Design the cross member that stiffens the top and bottom of a cabinet door, two to a door and 480 a year. The door is a sheet-steel tray 774 wide. Measured from the tray's inner face, there are 22 of depth before a foam seal begins. The tray's side lips turn inward and leave 754 between them, and the member goes in through that gap. Two uprights 20 deep butt against it and carry a bank of goods; door, bank and stock come to 81 kg.

When the door is thrown open, its lower edge meets a fixed stop 40 to 85 from the hinge's axis, directly in front of this member. Somebody may then push with 200 N at the free edge, 786 from the hinge.

The stop sets the section. If the lower member took the whole push alone, it would bend with about 200 N × 0.70 m = 140 N m. Square steel tube of 20 × 20 × 2.5 with rounded corners has a section modulus near 845 mm³, so that gives about 166 MPa against a yield of 235. In fact skin and uprights share the load.

Its 20 mm height matches the uprights, which makes flush weld joints, and stays 2 clear of the foam. At 752 long it passes between the side lips with 1 to spare at each end and drops straight into the tray. There are no holes and no end work: a saw cut, stitch welds to skin and uprights, then powder coat with the door. Stock tube suits 480 a year and needs no tooling.

CAD program (build123d, mm):

```python
"""Door rail."""

from build123d import *

THICK = 2.5
DOOR_X0 = 22
DOOR_X1 = 796
DOOR_RETURN = 10
RIB_H = 20
RIB_CORNER = 3
DOOR_RAIL_L = DOOR_X1 - DOOR_X0 - 2 * (DOOR_RETURN + 1)
SUB = Mode.SUBTRACT


def at_z(z):
    """Sketch plane (x, y); it extrudes toward +z."""
    return Plane.XY.offset(z)


def panes(plane, spots, w, h, r=0):
    with BuildSketch(plane) as sketch:
        with Locations(*spots):
            RectangleRounded(w, h, r) if r else Rectangle(w, h)
    return sketch.sketch


w = RIB_H
h = RIB_H
wall = THICK
length = DOOR_RAIL_L

with BuildPart() as tube:
    extrude(panes(at_z(-length / 2), [(0, h / 2)], w, h, RIB_CORNER), length)
    extrude(panes(at_z(-length / 2), [(0, h / 2)], w - 2 * wall, h - 2 * wall, RIB_CORNER - wall), length, mode=SUB)

result = tube.part
```
